Two of these stop a cabinet door when it shuts and keep painted steel off painted steel.

Take the front face of the cabinet's flange, at the centre of a 5 mm round hole, as datum. The hole passes through 2.6 mm of steel plus up to 0.2 mm of paint. Behind it, 8 mm from the datum, is the house wall. The door's flat steel back must come to rest 5.6 mm in front of the datum. A raised part of the door frame begins 7 mm to one side of the hole's centre, and the bumper must not touch it.

The door weighs about 6 kg and may be slammed. At rest a magnet holds it against each bumper with 9 N at most. The bumper is pushed in from the front by hand, without tools or glue, and must stay in when wiped. It is in view on a white cabinet in a damp room. Make 40,000 a year.

A soft piece can cushion the door and also squeeze through its own hole, so this is one moulding in white TPE.

The head is 5.6 mm high, which sets the door's rest position. At 12 mm across it stays 1 mm clear of the door frame. It tapers to 11.6 mm for draft and has a 1 mm round at the rim. The flat that is left, 9.6 mm across, sees at most 9 / 72 = 0.12 MPa at rest.

The stem is 4.8 mm in the 5 mm hole. Its neck is 2.8 mm long, to span steel and paint. Behind that a 6 mm barb laps the hole by 0.5 mm all round, little enough to push in by hand and to strip from the mould. A cone down to 3.5 mm leads it in. The stem ends at 6.5 mm, 1.5 mm short of the wall.

The part in CadQuery (millimetres):

```python
"""Bumper."""

import cadquery as cq

SHEET = 0.6  # 24 gauge
CORNER_T = 2
GAP = 4.8  # from the flange to the frame of the shut door
FRAME_T = 0.8
REACH = GAP + FRAME_T  # from the flange to the steel back of the shut door
BUMPER_D = 12
BUMPER_TOP = 11.6
BUMPER_R = 1
STEM_D = 4.8
STEM_BARB = 6
STEM_TIP = 3.5
STEM_L = 6.5
STEM_GRIP, STEM_LAND = SHEET + CORNER_T + 0.2, 0.6  # the neck spans flange, corner plate and paint

bumper = (
    cq.Workplane("XZ")
    .polyline([
        (0, REACH), (0, -STEM_L), (STEM_TIP / 2, -STEM_L), (STEM_BARB / 2, -STEM_GRIP - STEM_LAND), (STEM_BARB / 2, -STEM_GRIP),
        (STEM_D / 2, -STEM_GRIP), (STEM_D / 2, 0), (BUMPER_D / 2, 0), (BUMPER_TOP / 2, REACH),
    ])
    .close()
    .revolve(360, (0, 0, 0), (0, 1, 0))
    .faces(">Z")
    .edges()
    .fillet(BUMPER_R)
)

result = bumper
```
